A cast power box is screwed to a pad on a motor's housing, and four leads pass up through the joint. This part keeps coolant out (IP67) and keeps the leads off the cast edges.

Positions are from the middle of the pad, x toward the shaft's output end, y across.

- The pad is 26.3 mm long in x. A slot 31.2 mm wide and 1.2 mm deep runs along it; the box's flat underside closes the slot.
- Opening in the pad: 15 x 24 mm, centred at x = 0.15.
- Opening in the box: 13 x 18 mm, centred at x = 3.15.
- Leads: 2.6 mm diameter, at x = -0.05 and 3.95, y = 1 and 4.6, halfway up the closed slot. They rise at a slant, 28 to 40° from upright, mostly toward +x.
- Metal at about 100 °C.
- The box is lowered from above, so the part must stay put on the pad until then.
- 20,000 a year.

The closed slot leaves 1.2 mm, so a 1.5 mm sheet is squeezed by 20 %. Nitrile rubber resists coolant and oil; 100 °C is about its limit, with little to spare. A flat outline is cut on a steel-rule die, from sheet with an adhesive back that holds it on the pad.

The outline is 26 x 31 mm, which leaves 0.1 mm on each side of the slot, so it is easy to lay in. In front of the box's opening, the narrowest place, 3.4 mm of rubber still seals.

The window is 8.6 x 15 mm, centred at x = 2.15. That is smaller than both cast openings, so a lip of at least 1.1 mm stands inside their edges all round and the leads touch rubber instead of metal. Upright leads would clear the window by about 0.7 mm; at their slant it is about 0.2 mm at the closest, in a rear corner at the underside, and a lead that shifts there rests on the rubber. Its corners have a 3.5 mm radius, so they don't start a tear.

The model, in CadQuery:

```python
"""Box gasket."""

import cadquery as cq

FRONT_L = 17.5
FRAME_L = 64.5
REAR_L = 26.3
FRAME_Z = -FRONT_L
REAR_Z = FRAME_Z - FRAME_L
WINDOW_R = 3.5
GASKET_L = 26
GASKET_W = 31
GASKET_T = 1.5
GASKET_WINDOW = (8.6, 15)  # smaller than both cast windows, so that its lip is the leads' grommet
GASKET_WINDOW_Z = -93
FOOT_Z = REAR_Z - REAR_L / 2

window = (
    cq.Workplane("XY")
    .center(GASKET_WINDOW_Z - FOOT_Z, 0)
    .rect(*GASKET_WINDOW)
    .extrude(GASKET_T)
    .edges("|Z")
    .fillet(WINDOW_R)
)

gasket = (
    cq.Workplane("XY")
    .rect(GASKET_L, GASKET_W)
    .extrude(GASKET_T)
    .edges("|Z")
    .fillet(1)
    .cut(window)
)

result = gasket
```
